Background: this part closes one side of a worm gearbox and bolts the whole box to a machine. Distances run from the wheel's middle plane.

- Housing: face at 17 mm under a 0.3 mm gasket, 50 mm bore, 66 mm rim. It has four M4 threads on 57 mm at 45 degrees, to be used 8 mm deep.
- Output bearing 42 mm across, from 9 to 18 mm. Seal 34 x 5 mm, air side at 24.5 mm. The turning hub ends at 27.5 mm.
- Machine pad at 55 mm: 44 mm register, four M6 threads on 56 mm at 45 degrees. The M6 x 16 hexagon-head screws go in from the gearbox's side and are turned with an open spanner.
- The motor flange's back is a plane 40 mm from the output axis. One M6 motor bolt, 5.4 mm below that axis and 35.4 mm out, must go in straight, square to that plane.
- Loads: 24 Nm, with 1,310 N across the shaft 20 mm beyond either end of the hub.
- 40,000 a year.

The pad's screws sit behind the gearbox's own rim, so the part becomes a cover disc and a ring joined by four legs, with open windows at the screws. Between the M4 heads and the ring there are 23 mm, enough for an M6 screw 20 mm long over its head. The M4 screws are driven through the ring's holes.

It is die-cast in A380. Two slides draw the windows, and the legs are channelled inside to keep their walls thin.

- **Ring:** 80 mm across, 7 mm thick. A flat at 35.5 mm clears the motor flange by 4.5 mm.
- **Legs:** 18 mm wide. Their backs flare from 50 to 58 mm diameter and meet the ring in a 3.5 mm radius. I estimate peaks of 148 MPa against a yield of 160, so this needs a load test.
- **Scallop:** 12 mm wide in the leg on the motor's side, for the motor's bolt.
- **Bearing seat:** inside the 50 mm spigot, in line with the housing's bore.

The part in CadQuery (millimetres):

```python
"""Output flange. Z runs along the output axis, from the wheel's middle plane toward the machine; +Y is up, and the motor lies toward -X."""

from math import cos, radians, sin, tan
import cadquery as cq

CENTRES = 30
OUT_BEARING = (25, 42, 9, 30.3)
OUT_SEAL = (24, 34, 5)
CLEAR_D = 4.5
SEAL_LEDGE = 1.2
SLIP = 0.03
END_PLAY = 0.03
STOCK, DRAFT, FILLET, BLEND, EDGE = 0.5, 2, 1, 0.6, 0.4
SLOPE, LEAD_IN = tan(radians(DRAFT)), EDGE / tan(radians(30))
SIDE = 17
COVER_FACE = 21
WEB_FACE = 19.5
BOSS_FACE = 26.5
RING_BACK = 48
RING_FACE = 55
HUB_SHOULDER, SEAL_FACE, ABUTMENT_D = 9, 24.5, 38
GASKET_T = 0.3
JOINT = SIDE + GASKET_T
DRUM_D = 66
OPENING_D = 50
SPOT_D = 8
SCREW_CIRCLE = 57
CORNERS = (45, 135, 225, 315)  # the M4 screws lie straight behind the holes of the ring
MOTOR_CIRCLE = 100
RING_D, RING_BORE, RING_CIRCLE, RING_HOLE, RING_FLAT = 80, 44, 56, 6.6, 35.5
FLANGE_BOSS_D, LEG_W, CHANNEL_W, CHANNEL_DEPTH, SLIDE_SLOPE = 41, 18, 10.5, 2.5, tan(radians(1))
LEG_ROOT_D, LEG_D, LEG_FILLET = 50, 58, 3.5  # the backs of the legs flare toward the ring and blend into it
BOLT_WAY = 12  # a scallop in the leg on the motor's side passes an M6 bolt and its key


def polar(circle, angles):
    return [(circle / 2 * cos(radians(a)), circle / 2 * sin(radians(a))) for a in angles]


def turned(*points):
    """A solid about Z from (radius, z) corners; a third number rounds that corner."""
    corners = [p[:2] for p in points]
    section = cq.Sketch().polygon([*corners, corners[0]])
    for r, z, radius in (p for p in points if len(p) > 2):
        section = section.vertices(cq.selectors.NearestToPointSelector((r, z, 0))).fillet(radius).reset()
    return cq.Workplane("XZ").placeSketch(section).revolve(360, (0, 0, 0), (0, 1, 0))


def core(*points):
    """The same, filled to the axis."""
    return turned((0, points[0][1]), *points, (0, points[-1][1]))


def mouth(d, z, way):
    """The 30 degree lead-in of a bore that runs from z in the direction way."""
    return [(d / 2 + EDGE, z), (d / 2, z + way * LEAD_IN)]


def spigot(d, z, tip):
    """A spigot from its tip back to the joint face at z."""
    r = (d - SLIP) / 2
    return [(r - EDGE, tip), (r, tip - EDGE if tip > z else tip + EDGE), (r, z)]


def seal_seat(seal, z, face, way):
    """A bore from z to the ledge that stops the seal with its air side at face."""
    _, d, width = seal
    return [*mouth(d, z, way), (d / 2, face + way * width), (d / 2 - SEAL_LEDGE, face + way * width)]


SIDE_SCREWS = polar(SCREW_CIRCLE, CORNERS)
SEAT_FLOOR = HUB_SHOULDER + OUT_BEARING[2] + END_PLAY
OUT_SEAL_SEAT = seal_seat(OUT_SEAL, BOSS_FACE, SEAL_FACE, -1)
OUT_LEDGE = OUT_SEAL_SEAT[-1]
COVER_BORE = [*mouth(OUT_BEARING[1], HUB_SHOULDER, 1), (OUT_BEARING[1] / 2, SEAT_FLOOR), (ABUTMENT_D / 2, SEAT_FLOOR),
              (ABUTMENT_D / 2 - EDGE, SEAT_FLOOR + EDGE), (OUT_LEDGE[0], SEAT_FLOOR + EDGE)]
RING_SEAT = [*mouth(RING_BORE, RING_FACE, -1), (RING_BORE / 2, RING_BACK - STOCK), (RING_BORE / 2 - 2, RING_BACK - 4)]


def cast_seal_seat():
    """The seal's bore and ledge as cast, from the outside in."""
    bore, ledge, z = OUT_SEAL[1] / 2 - EDGE, OUT_LEDGE[0] - EDGE, OUT_LEDGE[1] + STOCK
    return [(bore, BOSS_FACE), (bore - SLOPE * (BOSS_FACE - z), z, BLEND), (ledge, z), (ledge - 0.2, SEAT_FLOOR - EDGE)]


def cast_spigot():
    """The inner side of the disc as cast, from the bearing's seat out to the rim."""
    tip, floor, seat = HUB_SHOULDER - STOCK, SEAT_FLOOR - EDGE, OUT_BEARING[1] / 2 - EDGE
    return [(seat - SLOPE * (floor - tip), floor, FILLET), (seat, tip), (OPENING_D / 2 + EDGE, tip),
            (OPENING_D / 2 + EDGE + SLOPE * (JOINT - HUB_SHOULDER), JOINT - STOCK, FILLET), (DRUM_D / 2 + STOCK, JOINT - STOCK)]


def cover_cut():
    """What the lathe takes from the disc: rim, joint face, spigot, and the seats of bearing and seal."""
    return core((DRUM_D, 0), (DRUM_D, BOSS_FACE), (DRUM_D / 2, BOSS_FACE), (DRUM_D / 2, JOINT), *spigot(OPENING_D, JOINT, HUB_SHOULDER)[::-1],
                *COVER_BORE, *OUT_SEAL_SEAT[::-1])


def leg_core():
    """The room inside the legs. The channels are no deeper than the ring's bore, so that the core draws"""
    top = RING_FACE + STOCK
    bore = lambda z: RING_BORE / 2 - EDGE - SLIDE_SLOPE * 1.5 * (top - z)
    channel = cq.Workplane("XY", origin=(0, 0, BOSS_FACE)).rect(RING_D, CHANNEL_W).extrude(top - BOSS_FACE, taper=-1)
    return (
        channel.union(channel.rotate((0, 0, 0), (0, 0, 1), 90))
        .union(core(*cast_seal_seat()[::-1], (bore(BOSS_FACE) - CHANNEL_DEPTH, BOSS_FACE),
                    (bore(RING_BACK) - CHANNEL_DEPTH / 2, RING_BACK - 2), (RING_BORE / 2, RING_BACK), (RING_BORE / 2, top)))
        .intersect(core((bore(0), 0), (bore(top), top)))
    )


def cast_output_flange():
    r, seat = RING_D / 2 + 1, COVER_FACE + SLIDE_SLOPE * DRUM_D / 2 + 0.3
    body = core(*cast_spigot(), (DRUM_D / 2 + STOCK, BOSS_FACE), (RING_D / 2, BOSS_FACE), (RING_D / 2, RING_FACE + STOCK))

    # the flat that clears the motor flange
    body = body.intersect(cq.Workplane("YZ", origin=(-RING_FLAT, 0, 0)).rect(2 * RING_D, 2 * RING_D).extrude(2 * RING_D))

    # the waist between disc and ring opens toward both slides
    low, high = seat - SLIDE_SLOPE * r, RING_BACK + SLIDE_SLOPE * r
    body = body.cut(
        cq.Workplane("XZ")
        .polyline([(0, seat), (r, low), (r, high), (0, RING_BACK), (-r, high), (-r, low)])
        .close()
        .extrude(r, both=True)
    )

    # level seats for the screw heads
    body = body.cut(
        cq.Workplane("XY", origin=(0, 0, COVER_FACE))
        .pushPoints([(2 * x, y) for x, y in SIDE_SCREWS])
        .slot2D(2 * abs(SIDE_SCREWS[0][0]) + SPOT_D, SPOT_D)
        .extrude(1)
    )

    web = cq.Workplane("XY", origin=(0, 0, WEB_FACE))
    body = body.union(web.circle(FLANGE_BOSS_D / 2).extrude(BOSS_FACE - WEB_FACE))

    # four legs
    root = (LEG_W + SLOPE * FLANGE_BOSS_D) / 2
    end = root - SLOPE * r
    legs = (
        web.rect(LEG_W, RING_D)
        .extrude(RING_FACE - WEB_FACE)
        .union(
            web.polyline([(0, root), (-r, end), (-r, -end), (0, -root), (r, -end), (r, end)])
            .close()
            .extrude(RING_FACE - WEB_FACE, combine=False)
        )
        .intersect(core((LEG_ROOT_D / 2, WEB_FACE), (LEG_D / 2, RING_BACK + 1)))
    )
    reach = LEG_D / 2 + 1
    body = (
        body.union(legs)
        .edges(cq.selectors.BoxSelector((-reach, -reach, RING_BACK - 1), (reach, reach, RING_FACE), boundingbox=True))
        .fillet(LEG_FILLET)
        .cut(leg_core())
    )

    # the way for the motor's lower bolt
    (out, up), = polar(MOTOR_CIRCLE, CORNERS[3:])
    return body.cut(
        cq.Workplane("YZ", origin=(-LEG_D / 2, 0, 0))
        .pushPoints([(CENTRES + up - BOLT_WAY / 4, out)])
        .slot2D(BOLT_WAY / 2 + BOLT_WAY, BOLT_WAY)
        .extrude(LEG_D / 4, taper=DRAFT)
    )


result = (
    cast_output_flange()
    .cut(cover_cut())
    .cut(core((RING_D, RING_FACE + 1), (RING_D, RING_FACE), *RING_SEAT))
    .cut(
        cq.Workplane("XY", origin=(0, 0, RING_BACK))
        .pushPoints(polar(RING_CIRCLE, CORNERS))
        .circle(RING_HOLE / 2)
        .extrude(RING_FACE - RING_BACK)
    )
    .cut(
        cq.Workplane("XY", origin=(0, 0, SIDE))
        .pushPoints(SIDE_SCREWS)
        .circle(CLEAR_D / 2)
        .extrude(COVER_FACE - SIDE)
    )
)
```
